Inside a robot's forearm, a drive tube of 40 mm outside (40.012 mm on the bearing's seat, which runs out to the tube's end) and 32 mm bore spins at up to 4,600 rpm, and this ring keeps the tube from creeping through the ball bearing at its rear end. The bearing's inner ring, 47 mm across, begins 5 mm from the tube's end, and the fixed housing round the collar is bored 56 mm. When the arm warms, the splines at the tube's far end slip with up to 200 N along the axis; the place is dry, and the yearly need is 400.

Only 5 mm of tube is free behind the bearing, too little for a nut or for a snap-ring groove with a sound land behind it. A plain ring shrunk onto the tube needs neither thread nor groove and runs in balance.

It is turned and parted off from C45 tube: bore 39.94 mm, outside 46 mm, width 4.5 mm. The outside stays within the bearing's inner ring, so it cannot rub on the shield, and it clears the housing by 5 mm. Half a millimetre of tube remains behind it.

With about 0.07 mm of interference, the ring presses on the tube with some 32 MPa. At a friction of 0.12 it holds about π × 40 × 4.5 × 32 × 0.12 = 2.2 kN, ten times the load. Heating it by 200 K opens the bore by 0.09 mm, enough to slide it on. The end that leads has 0.3 mm chamfers.

The part in build123d (millimetres):

```python
"""Middle tube collar. z = 0 is its rear face, 0.5 mm in from the tube's end; the chamfered face at z = 4.5 meets the bearing."""

import math
from build123d import *

def chamfered(points):
    """An outline whose corners (u, v, c) are chamfered by c."""
    out = []
    for before, here, after in zip([points[-1], *points], points, [*points[1:], points[0]]):
        if len(here) == 2 or not here[2]:
            out.append(here[:2])
            continue
        for other in (before, after):
            share = here[2] / math.dist(here[:2], other[:2])
            out.append(tuple(a + (b - a) * share for a, b in zip(here[:2], other)))
    return out


SHRINK = 0.06
B6908 = (40, 62, 12)
MIDDLE_COLLAR = (B6908[0] - SHRINK, 46, 4.5)


def outline(points):
    """A sketch through corners (u, v) or (u, v, radius)."""
    if sum(a[0] * b[1] - b[0] * a[1] for a, b in zip(points, [*points[1:], points[0]])) < 0:
        points = points[::-1]
    with BuildSketch() as sketch:
        Polygon(*(p[:2] for p in points), align=None)
        for p in points:
            if len(p) > 2 and p[2]:
                fillet(sketch.vertices().sort_by_distance((p[0], p[1], 0))[0], p[2])
    return sketch.sketch


def turned(section, on=Plane.XY, mode=Mode.ADD):
    """Revolves a section of (radius, height) about the normal of a plane."""
    revolve(Plane(on.origin, x_dir=on.x_dir, z_dir=-on.y_dir) * outline(section), Axis(on.origin, on.z_dir), mode=mode)


def collar_section(bore_d, outside, width):
    return chamfered([(bore_d / 2, 0), (outside / 2, 0), (outside / 2, width, 0.3), (bore_d / 2, width, 0.3)])


section = collar_section(*MIDDLE_COLLAR)

with BuildPart() as part:
    turned(section)

result = part.part
```
